A palletizing robot turns on this fixed foot. Datum: turning axis, floor z = 0, +y to the rear; mm.

- Bedplate: eight M24 bolts at (±490, ±115) and (±115, ±490); 20 mm pins at (452, −104) and (−452, 104).
- Gearbox: seats at z = 462 with a 430 pilot and twenty M16 screws on a 480 circle, and a 12 mm dowel at (240, 0). Its body hangs down to z = 412 in oil.
- Stop bar: stands on a 50 mm pressed pin along y, at x = 0, z = 210, shoulder at y = 268. It leans 19° each way on to buffers 120 long, 160 from the pin. An overrun brings 7.8 kJ, and the crushed buffer needs a solid stop behind it.
- Connector panel: 296 × 176, at y = 440, centred on z = 222.
- A moving cable loop of 360 radius lies round the gearbox. A holder with two M8 screws, 90 apart, clamps its lower end to the foot at (296, 164), z = 150.
- Drum: two half shells of 2 mm sheet, front and rear, enclose the loop. They stand at z = 114, where they are 888 across, narrow to 846 at z = 539, and are held by seven M8 screws at z = 130.
- Loads: 45 kN m tilting, 25 kN m about the axis.
- Hose water, 0 to 55 °C.
- 400 a year.

Foot, oil bath, stop abutments and connector wall in one piece call for a casting. Ductile iron takes the stop's blow, and 400 a year suits sand moulds with cores.

A round pedestal with walls of about 21 mm carries the gearbox; an 18 mm floor closes the oil bath. Tilting pulls the outer bolts with 45 × 0.49/1.013 = 22 kN each, little for M24. They sit on four cored pads, faced at z = 74. Underneath, only four pads of 90 × 290 mm are milled, not the whole ring. Bolt and pin holes are drilled in one jig.

Behind each buffer stands a 40 mm abutment that ends in an anvil for the bar, and a wall ties the two together. The pin's seat is cored right through, so the pin can be driven out.

The cable loop lies in a trough with bevelled corners and six 9 mm drains. Patterned faces have 1.2° of draft, and fitting faces 4 mm of stock.

CAD program (CadQuery, mm):

```python
"""Base frame."""

import math
import cadquery as cq

STOCK, DRAFT = 4, 1.2  # machining stock on the castings, and the draft of what their patterns form
BASE_PARTING = 19
LEAD_IN = 1
EDGE = 0.5
PITCH = {6: 1, 8: 1.25, 16: 2, 18: 1.5}
GEAR_WALL, GEAR_LENGTH, GEAR_CASE, GEAR_DOWEL = 40, 150, 430, 12
RIM_FROM, RIM_TO = 45, 100
RIM_CIRCLE, RIM_SCREW, RIM_SCREWS, RIM_SCREW_LENGTH = 480, 16, 20, 80
FOOT_R, FOOT_Z, PAD_REACH, PAD_WIDTH, PAD_Z = 503, 18, 530, 330, 74
ANCHOR_R, ANCHOR_PITCH, ANCHOR_HOLE = 490, 230, 28
SLOT_WIDTH, SLOT_Z = 290, (50, 100)
DECK_Z, KERB_Z, PEDESTAL_R = 146, 194, 248
DRUM_Z, DRUM_R, DRUM_SHEET = (114, 539), (444, 423), 2
DRUM_SCREW_Z = 130
STRAP_ANGLE = 4
TOWER_Y, TOWER_WIDTH, TOWER_TOP, SILL_Z = 440, 300, 310, 147  # the connector wall at the back
PANEL_Z = 222
PANEL_SCREWS = (274, 140)
EARTH_X = -136
PAWL_Y = 268
PAWL_Z = 210
PAWL_THICK = 70
PAWL_WIDTH = 56
PAWL_HUB = 90
PAWL_SEAT = (50, 70)
PAWL_PLAY = 1
PAWL_SWING = 19
PAWL_BOTTOMED = 36
FEED_PAD_R, FEED_PAD_ANGLE = 220, 38  # two pads inside the pedestal lead from its risers to the roots of the abutments and to the flange
LOCATING_HOLES = [(452, 104), (-452, -104)]  # for the bedplate's two pins
LOOP_R = 360
TROUGH_BEVEL = 20
PLATE_TOP = 602
BUFFER_HIGH, BUFFER_LENGTH, BUFFER_SCREWS, BUFFER_HOLE = 190, 120, [(0, 50), (0, -50)], 11
PAWL_BUFFER_LEVER, ABUTMENT, ANVIL, ABUTMENT_R = 160, 40, (261, 296), 405  # an anvil lies between these distances from the stop's pin
ABUTMENT_SINK = 22.8  # the screws that pass the abutments are countersunk, 0.2 under the skin
HOLDER_SCREWS = 90


def polar(r, angle, centre=(0, 0)):
    return centre[0] + r * math.cos(math.radians(angle)), centre[1] + r * math.sin(math.radians(angle))


def circle_of(d, count, start=0.0, centre=(0, 0)):
    return [polar(d / 2, start + 360 * k / count, centre) for k in range(count)]


def corners_of(w, h, centre=(0, 0)):
    return [(centre[0] + sx * w / 2, centre[1] + sy * h / 2) for sx, sy in ((1, 1), (-1, 1), (-1, -1), (1, -1))]


def facing(normal, origin=(0, 0, 0)):
    """The work plane that looks along an axis. Its x is the piece's x, or the piece's y when it looks along x."""
    return cq.Plane(origin, (0, 1, 0) if normal[0] else (1, 0, 0), normal)


UP = (0, 0, 1)
DOWN = (0, 0, -1)
FAR = (0, 1, 0)
NEAR = (0, -1, 0)
RIGHT = (1, 0, 0)
GROUND = facing(UP)


def raised(at, z):
    """The same plane, moved along its normal."""
    return cq.Plane(at.toWorldCoords((0, 0, z)), at.xDir, at.zDir)


def flipped(at):
    """The same plane, seen from its other side."""
    return cq.Plane(at.origin, at.xDir, at.zDir * -1)


def spun(at, angle):
    return at.rotated((0, 0, angle))


def outline(points, at=GROUND):
    """A closed wire through (x, y) points of a work plane; a third number rounds that corner."""
    wire = cq.Workplane(at)
    for k, p in enumerate(points):
        here = start = cq.Vector(p[0], p[1])
        rounded = len(p) > 2 and p[2] > 0
        if rounded:
            before, after = points[k - 1], points[(k + 1) % len(points)]
            a = (cq.Vector(before[0], before[1]) - here).normalized()
            b = (cq.Vector(after[0], after[1]) - here).normalized()
            half = a.getAngle(b) / 2
            start, end = here + a * (p[2] / math.tan(half)), here + b * (p[2] / math.tan(half))
            middle = here + (a + b).normalized() * (p[2] / math.sin(half) - p[2])
        wire = wire.lineTo(start.x, start.y) if k else wire.moveTo(start.x, start.y)
        if rounded:
            wire = wire.threePointArc((middle.x, middle.y), (end.x, end.y))
    return wire.close()


def oblong(w, h, r=0, centre=(0, 0)):
    return [(*p, r) for p in corners_of(w, h, centre)]


def pad(points, z0, z1, at=GROUND):
    """Extrudes an outline from z0 to z1 of a work plane."""
    return outline(points, raised(at, z0)).extrude(z1 - z0)


def slab(points, y0, y1):
    """Extrudes a side view (x, z) from y0 to y1."""
    return pad(points, -y1, -y0, facing(NEAR))


def drafted(points, z0, z1, at=GROUND):
    """Extrudes an outline from z0 to z1 of a work plane, narrowing by the draft."""
    block = outline(points).extrude(abs(z1 - z0), taper=DRAFT)
    if z1 < z0:
        block = block.mirror("XY")
    return cq.Workplane(obj=block.val().moved(cq.Location(raised(at, z0))))


def turn(points, at=GROUND):
    """Revolves a half section (r, z) about a work plane's z."""
    return outline(points, cq.Plane(at.origin, at.xDir, at.yDir * -1)).revolve(360, (0, 0, 0), (0, 1, 0))


def boss(d, z0, z1, at=GROUND):
    """Extrudes a circle from z0 to z1."""
    return cq.Workplane(raised(at, z0)).circle(d / 2).extrude(z1 - z0)


CENTRE = ((0, 0),)


def cutters(at, steps, spots):
    """A round tool with the half section (r, z) at each spot of the plane."""
    tool = turn([(0, steps[0][1]), *steps, (0, steps[-1][1])]).val()
    return [tool.moved(cq.Location(at) * cq.Location(cq.Vector(p[0], p[1], 0))) for p in spots]


def seat(at, d, high, spots=CENTRE, fit=False):
    """A round floor on the plane, cut from so high above it. fit: an H7 wall with a lead-in."""
    r = d / 2
    top = [(r + LEAD_IN + 0.5, high + 0.5), (r, high - LEAD_IN)] if fit else [(r, high)]
    return cutters(at, [*top, (r, 0)], spots)


def land(at, w, h):
    """A raised pad that is faced down to the plane."""
    return pad(oblong(w + 8, h + 8), 0, STOCK + 1, at).vals()


def drilled(at, d, depth, spots=CENTRE, fit=False, through=True):
    """fit: reamed H7, with a lead-in."""
    r = d / 2
    top = [(r + LEAD_IN + 0.5, 0.5), (r, -LEAD_IN)] if fit else [(r, 0.5)]
    return cutters(at, [*top, (r, -depth - (1 if through else 0))], spots)


def tapped(at, d, depth, spots=CENTRE, through=False):
    r, core = d / 2, round(d - PITCH[d], 2)
    if through:
        return cutters(at, [(r, 0.5), (r, -depth - 1)], spots)
    return cutters(at, [(r, 0.5), (r, -depth), (core / 2, -depth), (core / 2, -depth - 2.5 * PITCH[d])], spots)


def countersunk(at, d, spots, sink):
    """The seat of a countersunk head, so wide."""
    r = d / 2
    return cutters(at, [(sink / 2 + 0.5, 0.5), (r - EDGE, r - EDGE - sink / 2)], spots)


def pair(pitch):
    return [(0, pitch / 2), (0, -pitch / 2)]


def case_seats(at):
    """The face and the pilot that take a reducer's case."""
    face = flipped(raised(at, RIM_TO))
    depth = RIM_SCREW_LENGTH - (RIM_TO - RIM_FROM) + 4
    return [seat(face, 544, STOCK + 0.5), seat(raised(face, -30), GEAR_CASE, 30, fit=True),
            tapped(face, RIM_SCREW, depth, circle_of(RIM_CIRCLE, RIM_SCREWS, 180 / RIM_SCREWS))]


def oil_pan(at):
    """The cored room round a reducer's case, with stock on its pilot."""
    r, z = GEAR_CASE / 2, RIM_TO
    return turn([(0, z - 20), (r - STOCK, z - 20), (r - STOCK, z + 20), (r + 2, z + 28), (r + 2, GEAR_LENGTH + 2), (r - 2, GEAR_LENGTH + 6), (0, GEAR_LENGTH + 6)], at)


QUARTERS = (0, 90, 180, 270)
A1_DRIVE = facing(DOWN, (0, 0, PLATE_TOP - GEAR_WALL))
PEDESTAL_Z = PLATE_TOP - GEAR_WALL - RIM_TO
ANCHORS = corners_of(2 * ANCHOR_R, ANCHOR_PITCH) + corners_of(ANCHOR_PITCH, 2 * ANCHOR_R)
PAN_Z = PLATE_TOP - GEAR_WALL - GEAR_LENGTH - 6
DRAIN = facing(NEAR, (0, -268, PAN_Z + 8))  # behind the drum's front half
PANEL = facing(FAR, (0, TOWER_Y, PANEL_Z))
PAWL = facing(FAR, (0, PAWL_Y, PAWL_Z))
PAWL_LEANING = [spun(PAWL, side * PAWL_SWING) for side in (1, -1)]
A1_BUFFERS = [cq.Plane(at.toWorldCoords((side * (PAWL_WIDTH / 2 + BUFFER_LENGTH), -PAWL_BUFFER_LEVER, (PAWL_THICK + PAWL_PLAY) / 2)), FAR, at.xDir * -side)
              for at, side in zip(PAWL_LEANING, (1, -1))]
ABUTMENT_BACKS = [flipped(raised(at, -ABUTMENT)) for at in A1_BUFFERS]
FEED_PADS = [polar(FEED_PAD_R, a) for a in (FEED_PAD_ANGLE, 180 - FEED_PAD_ANGLE)]
CASE_DOWEL = [(RIM_CIRCLE / 2, 0)]
DECK_HOLDER = spun(facing(UP, (*polar(LOOP_R - 22, 29), DECK_Z + 4)), 29 - 90)


def drum_radius(z):
    """The drum's outside at a height."""
    return DRUM_R[0] + (DRUM_R[1] - DRUM_R[0]) * (z - DRUM_Z[0]) / (DRUM_Z[1] - DRUM_Z[0])


DRUM_LEAN = math.atan2(DRUM_R[0] - DRUM_R[1], DRUM_Z[1] - DRUM_Z[0])


def on_drum(angle, z):
    return cq.Plane((*polar(drum_radius(z), angle), z), (*polar(1, angle + 90), 0), (*polar(math.cos(DRUM_LEAN), angle), math.sin(DRUM_LEAN)))


SEAM_SCREW_ANGLES = [seam + side * (90 - STRAP_ANGLE / 2) + 90 for seam in (0, 180) for side in (-1, 1)]
DRUM_SCREWS = [(a, DRUM_SCREW_Z) for a in sorted([*SEAM_SCREW_ANGLES, 64, 116, 270])]
HOLDER_PAD = oblong(42, HOLDER_SCREWS + 26, 12)


def beside_pawl(along, across, lean=PAWL_SWING):
    """A point (x, z) so far along the leaning stop from its pin, and so far behind its flank."""
    return polar(PAWL_WIDTH / 2 + across, -lean, polar(along, 90 - lean, (0, PAWL_Z)))


def abutment_casting():
    """The abutments of the A1 buffers, each with an anvil for the stop, and the wall that ties them together."""
    seated, back, foot_of_buffer = BUFFER_LENGTH, BUFFER_LENGTH + ABUTMENT, PAWL_BUFFER_LEVER - BUFFER_HIGH / 2
    crush = math.radians(PAWL_BOTTOMED - PAWL_SWING)
    anvil = [beside_pawl((along + PAWL_WIDTH / 2 * math.sin(crush)) / math.cos(crush), 0, PAWL_BOTTOMED) for along in ANVIL]
    abutment = [beside_pawl(foot_of_buffer, seated), beside_pawl(ANVIL[0], seated), *anvil, (*beside_pawl(ANVIL[1], back), 20), (*beside_pawl(foot_of_buffer, back), 12)]
    tie = [beside_pawl(ANVIL[1] - 4, seated - 20), beside_pawl(ANVIL[0] + 4, seated + 20), beside_pawl(foot_of_buffer + 4, seated + 20)]
    flank = [(200, 80), polar(ABUTMENT_R, 46), polar(ABUTMENT_R, 58)]
    right, left = (slab([(side * x, *rest) for x, *rest in abutment], 90, PAWL_Y + PAWL_THICK + PAWL_PLAY) for side in (1, -1))
    return (
        right.union(left)
        .union(slab(tie + [(-x, z) for x, z in tie[::-1]], PAWL_Y - 29, PAWL_Y - 7))
        .intersect(pad(flank + [(-x, y) for x, y in flank[::-1]], 0, PEDESTAL_Z))
        .cut(pad([(100, 330), (215, 400), (215, PEDESTAL_Z), (100, PEDESTAL_Z)], -ABUTMENT_R, ABUTMENT_R, facing(RIGHT)))  # no feather edge where they lean away from the pedestal
        .cut(boss(2 * PEDESTAL_R - 16, 0, PEDESTAL_Z))
    )


def base_casting():
    pan, ledge = PAN_Z - 18, DRUM_Z[0]
    inside = [drum_radius(z) - DRUM_SHEET - 0.4 for z in (ledge, KERB_Z)]
    half = PAD_WIDTH / 2

    # the four anchor pads
    base = turn([(430, BASE_PARTING), (570, BASE_PARTING), (570, 68), (508, 79, 40), (452, ledge - 3), (430, ledge - 3)])
    base = base.intersect(drafted([(*polar(math.hypot(x, y), math.degrees(math.atan2(y, x)) + a), r) for a in QUARTERS
                                   for x, y, r in ((PAD_REACH, -half, 10), (PAD_REACH, half, 10), (half, half, 10))], FOOT_Z, 200))

    # foot ring, cable deck with its kerb, and pedestal
    base = base.union(turn([
        (400, FOOT_Z - 4), (FOOT_R - 0.5, FOOT_Z - 6), (FOOT_R, BASE_PARTING), (FOOT_R - 1, 32, 10), (472, 48, 30), (452, ledge, 5), (inside[0], ledge), (inside[1], KERB_Z), (426, KERB_Z), (425, DECK_Z + TROUGH_BEVEL),
        (425 - TROUGH_BEVEL, DECK_Z), (PEDESTAL_R + 5 + TROUGH_BEVEL, DECK_Z), (PEDESTAL_R + 5, DECK_Z + TROUGH_BEVEL), (PEDESTAL_R, PEDESTAL_Z - 56), (263, PEDESTAL_Z - 40), (262, PEDESTAL_Z + STOCK), (0, PEDESTAL_Z + STOCK),
        (0, pan - 5), (30, pan - 5), (120, pan), (PEDESTAL_R - 30, pan), (PEDESTAL_R - 20, pan - 10), (PEDESTAL_R - 14, FOOT_Z + 2), (PEDESTAL_R + 4, FOOT_Z + 2), (PEDESTAL_R + 6, DECK_Z - 16, 10), (416, DECK_Z - 16, 10),
        (440, FOOT_Z + 10, 10), (400, FOOT_Z + 8)]))

    foot = drafted(oblong(90, 290, 12, (473, 0)), FOOT_Z + 4, -STOCK)
    for y in (-ANCHOR_PITCH / 2, ANCHOR_PITCH / 2):
        foot = foot.union(slab([(215, FOOT_Z + 3), (440, FOOT_Z + 3), (408, DECK_Z - 8), (215, DECK_Z - 8)], y - 9, y + 9))
    # each pad is cored between its anchor holes
    hollow = slab([(405, 30), (446, 30), (446, -10), (512, -10), (510, 58, 10), (430, 106), (405, 106)], -82, 82)
    for y in (-ANCHOR_PITCH / 2 - 25, ANCHOR_PITCH / 2 + 25):
        hollow = hollow.union(slab([(380, 30), (462, 30, 8), (460, 78, 10), (425, 102), (380, 102)], y - 14, y + 14))
    slot = pad(oblong(SLOT_WIDTH, SLOT_Z[1] - SLOT_Z[0], 8, (0, sum(SLOT_Z) / 2)), 385, 520, facing(RIGHT))
    for a in QUARTERS:
        base = base.union(foot.rotate((0, 0, 0), (0, 0, 1), a))
    for a in QUARTERS:
        base = base.cut(hollow.rotate((0, 0, 0), (0, 0, 1), a))
    for a in QUARTERS:
        base = base.cut(slot.rotate((0, 0, 0), (0, 0, 1), a + 45))

    base = base.union(slab(oblong(TOWER_WIDTH, TOWER_TOP - ledge + 8, 6, (0, (TOWER_TOP + ledge - 8) / 2)), 404, TOWER_Y + STOCK))
    base = base.cut(slab(oblong(244, 200, 6, (0, SILL_Z + 100)), TOWER_Y - 70, TOWER_Y + 10))  # open at the top, so that the tools reach the stop pin's seat; the panel roofs it
    base = base.union(abutment_casting())
    for p in FEED_PADS:
        base = base.union(turn([(0, FOOT_Z), (33, FOOT_Z), (26, pan + 12), (0, pan + 12)], facing(UP, (*p, 0))))
    base = base.union(boss(PAWL_HUB, -PAWL_SEAT[1] - 12, STOCK, PAWL))
    base = base.cut(boss(PAWL_SEAT[0] - 2 * STOCK, -PAWL_SEAT[1] - 14, STOCK + 2, PAWL))  # cored right through, which also lets the pin be driven out
    base = base.union(boss(38, -36, 2, DRAIN))
    base = base.union(drafted(HOLDER_PAD, -14, 0, DECK_HOLDER))
    return base.cut(oil_pan(A1_DRIVE))


BASE_CUTS = [*(land(facing(DOWN, (*polar(473, a), 0)), *size) for a, size in zip(QUARTERS, ((92, 292), (292, 92)) * 2)),
             seat(DRAIN, 26, 3), tapped(DRAIN, 18, 16), drilled(DRAIN, 14, 62),
             *case_seats(A1_DRIVE), drilled(facing(UP, (0, 0, PEDESTAL_Z)), GEAR_DOWEL, 16, CASE_DOWEL, fit=True, through=False),
             drilled(facing(DOWN), 20, 20, LOCATING_HOLES, fit=True, through=False), drilled(facing(DOWN), ANCHOR_HOLE, PAD_Z, ANCHORS),  # in one jig
             seat(facing(UP, (0, 0, PAD_Z)), 54, 34, ANCHORS),
             tapped(DECK_HOLDER, 8, 20, pair(HOLDER_SCREWS), True),
             land(PANEL, TOWER_WIDTH, 176), tapped(PANEL, 6, 14, corners_of(*PANEL_SCREWS)), tapped(PANEL, 8, 14, [(EARTH_X, 0)]),
             seat(PAWL, PAWL_HUB + 6, STOCK + 0.5), seat(raised(PAWL, -PAWL_SEAT[1]), *PAWL_SEAT, fit=True),
             *(f for at in ABUTMENT_BACKS for f in (drilled(at, BUFFER_HOLE, ABUTMENT, BUFFER_SCREWS), countersunk(at, BUFFER_HOLE, BUFFER_SCREWS, ABUTMENT_SINK)))]
BASE_JIG = [tapped(raised(on_drum(*p), -DRUM_SHEET), 8, 17) for p in DRUM_SCREWS]
DECK_DRAINS = drilled(facing(UP, (0, 0, DECK_Z)), 9, 16, [polar(295, a) for a in (10, 90, 170, 225, 270, 315)])

tools = [tool for feature in [*BASE_CUTS, *BASE_JIG, DECK_DRAINS] for tool in feature]
result = cq.Workplane(obj=base_casting().val().cut(*tools).clean())
```
